In an oil-free vacuum pump, rod and piston head are rigidly joined and rock together in the cylinder. The crank pin's axis is the datum.

- Pin bearing: 47 mm outside, 9 mm wide. The crank slides into the eye after the rod is in place, and only then is the bearing gripped.
- A key for that enters from one side through a 9.5 mm hole, 32.5 mm below the shaft. The throw is 8 mm.
- The crankcase is 44 mm in radius about the shaft.
- Cylinder: bore 50 mm. A seal 0.8 mm thick lies on the piston's face, 73.5 mm from the datum, and folds down round its edge.
- A retainer clamps the seal. Its boss, 33.8 mm in diameter, enters the face by 1.5 mm. It has two 3.7 mm pegs, 1.5 mm long, at ±8 mm, and an M6 × 16 screw in the middle.
- The rod is lowered in between ledges 12 mm apart.
- Load: 190 N along the rod, 21 N sideways. No air may leak through the piston.
- 40,000 a year.

One die casting in A380 gives eye, beam and piston together, light and with little machining. It is 10 mm thick, so it passes the 12 mm gap between the ledges.

The beam is 22 mm wide, with a 3 mm web between two 3 mm ribs. Its section of about 108 mm² sees 190/108 = 1.8 MPa, so castable walls set its size, not strength.

The eye is bored to 47 mm, then slit by 1.5 mm at the bottom. An M4 screw, 28.5 mm below the pin, closes it on the bearing. The crank is turned until the screw's head faces the key hole.

The piston's rim is machined to 48.2 mm. That leaves 0.9 mm to the bore for the 0.8 mm seal, and the rim backs the seal against the side thrust. A 1 mm radius on its edge lets the seal fold without a crease.

The recess for the retainer is 34 mm wide. The M6 hole and both peg holes are blind, so no air passes through.

The part in CadQuery (millimetres):

```python
"""Piston rod."""

from math import radians, tan
import cadquery as cq

ROD_LENGTH = 72.5
CORE_DRAFT = 3
STOCK = 0.5
CORE_PIN_D = 3.8
M6_CORE_D = 4.6
LEAD_IN = 0.5
TAP_DRILL, CLEAR = {3: 2.5, 4: 3.3, 5: 4.2, 6: 5}, {3: 3.2, 4: 4.5, 5: 5.5, 6: 6.6}
ROD_BEARING = (30, 35.4, 47, 9)
EYE_R, ROD_T, BEAM_W, BEAM_RIB, BEAM_WEB = 27.5, 10, 22, 3, 3
CLAMP_Z, CLAMP_W, CLAMP_H, CLAMP_SEAT, CLAMP_SPOT_D, SLIT = -28.5, 16, 10, 7.5, 8, 1.5
CROWN_R = 24.1
CROWN_T = 3
BOSS_R = 6.5
BOSS_L = 22
CROWN_HOLE = 17.5
CROWN_THREAD = 14.5
CUP_SEAT = 1
PILOT_DEPTH = 1.5
CUP_HOLE = 34
PEG_D = 4
PEG_Y = 8
PEG_HOLE = 2
PISTON_Z = ROD_LENGTH + CUP_SEAT


def revolved(points, axis="Z"):
    """Revolves an outline of (radius, place on the axis) about z or x."""
    if axis == "Z":
        return cq.Workplane("XZ").polyline(points).close().revolve(360, (0, 0, 0), (0, 1, 0))
    return cq.Workplane("XZ").polyline([p[::-1] for p in points]).close().revolve(360, (0, 0, 0), (1, 0, 0))


def ring(inner, outer, low, high):
    return revolved([(inner, low), (outer, low), (outer, high), (inner, high)])


def drill(body, at, along, d, depth, draft=0):
    """A hole from a point; with draft it is cored or countersunk."""
    at, along = cq.Vector(*at), cq.Vector(*along)
    if draft:
        tool = cq.Solid.makeCone(d / 2, d / 2 - depth * tan(radians(draft)), depth, at, along)
    else:
        tool = cq.Solid.makeCylinder(d / 2, depth, at, along)
    return body.cut(cq.Workplane(obj=tool))


def rod_casting():
    """Eye, ribbed beam and piston in one."""
    lean = ROD_T / 2 * tan(radians(CORE_DRAFT))
    beam_l = PISTON_Z - EYE_R + 4
    rod = (
        cq.Workplane("YZ", origin=(0, 0, EYE_R - 5 + beam_l / 2))
        .rect(BEAM_W, beam_l)
        .extrude(ROD_T / 2, both=True, taper=CORE_DRAFT)
    )
    clamp = (
        cq.Workplane("YZ", origin=(0, 0, CLAMP_Z))
        .placeSketch(cq.Sketch().rect(CLAMP_W, CLAMP_H).vertices().fillet(1))
        .extrude(ROD_T / 2, both=True, taper=CORE_DRAFT)
    )
    rod = rod.union(clamp)

    pocket_l = PISTON_Z - EYE_R - 6
    pocket = (
        cq.Workplane("YZ", origin=(ROD_T / 2, 0, EYE_R + pocket_l / 2))
        .placeSketch(cq.Sketch().rect(BEAM_W - 2 * BEAM_RIB, pocket_l).vertices().fillet(1.5))
        .extrude((BEAM_WEB - ROD_T) / 2, taper=5)
    )
    rod = rod.cut(pocket).cut(pocket.mirror("YZ"))

    rod = rod.union(revolved([(0, -ROD_T / 2), (EYE_R - lean, -ROD_T / 2), (EYE_R, 0),
                              (EYE_R - lean, ROD_T / 2), (0, ROD_T / 2)], "X"))
    core = ROD_BEARING[2] / 2 - STOCK
    rod = rod.cut(revolved([(0, -ROD_T / 2), (core, -ROD_T / 2), (core - lean, 0),
                            (core, ROD_T / 2), (0, ROD_T / 2)], "X"))
    rod = rod.union(revolved([
        (0, PISTON_Z + STOCK), (CROWN_R + STOCK, PISTON_Z + STOCK), (CROWN_R + STOCK, PISTON_Z - CROWN_T),
        (BOSS_R, PISTON_Z - CROWN_T - 3), (BOSS_R - 1.5, PISTON_Z - BOSS_L + 2), (0, PISTON_Z - BOSS_L),
    ]))
    rod = drill(rod, (0, 0, PISTON_Z + STOCK), (0, 0, -1), CUP_HOLE - 2 * STOCK, PILOT_DEPTH, 8)
    rod = drill(rod, (0, 0, PISTON_Z + STOCK), (0, 0, -1), M6_CORE_D, CROWN_HOLE - 1, CORE_DRAFT)
    return drill(rod, (0, CLAMP_W / 2, CLAMP_Z), (0, -1, 0), CORE_PIN_D, CLAMP_W - 5, CORE_DRAFT)


rod = rod_casting()
rod = rod.cut(cq.Workplane("XY", origin=(0, 0, PISTON_Z)).circle(CROWN_R + 1).extrude(2 * STOCK))
rod = drill(rod, (-ROD_T / 2, 0, 0), (1, 0, 0), ROD_BEARING[2], ROD_T)  # 6906 seat, H7
rod = drill(rod, (ROD_T / 2, 0, 0), (-1, 0, 0), ROD_BEARING[2] + 2 * LEAD_IN, 2 * LEAD_IN, 45)
rod = rod.cut(ring(CROWN_R, CROWN_R + 1, PISTON_Z - 2 * CROWN_T, PISTON_Z))  # the rim backs the cup's lip and takes the side thrust
rod = rod.faces(">Z").edges(cq.selectors.RadiusNthSelector(-1)).fillet(CUP_SEAT)
rod = drill(rod, (0, 0, PISTON_Z), (0, 0, -1), CUP_HOLE, PILOT_DEPTH)
rod = drill(rod, (0, 0, PISTON_Z), (0, 0, -1), 6, CROWN_THREAD)
rod = drill(rod, (0, 0, PISTON_Z), (0, 0, -1), TAP_DRILL[6], CROWN_HOLE)
for y in (-PEG_Y, PEG_Y):
    rod = drill(rod, (0, y, PISTON_Z - PILOT_DEPTH), (0, 0, -1), PEG_D, PEG_HOLE)  # blind, so that no air passes the cup by
rod = drill(rod, (0, CLAMP_SEAT, CLAMP_Z), (0, 1, 0), CLAMP_SPOT_D, CLAMP_W)
rod = drill(rod, (0, 0, CLAMP_Z), (0, 1, 0), CLEAR[4], CLAMP_W)
rod = drill(rod, (0, 0, CLAMP_Z), (0, -1, 0), 4, CLAMP_W)
rod = rod.cut(cq.Workplane("XY", origin=(0, 0, CLAMP_Z)).box(ROD_T, SLIT, CLAMP_H + 2))

result = rod
```
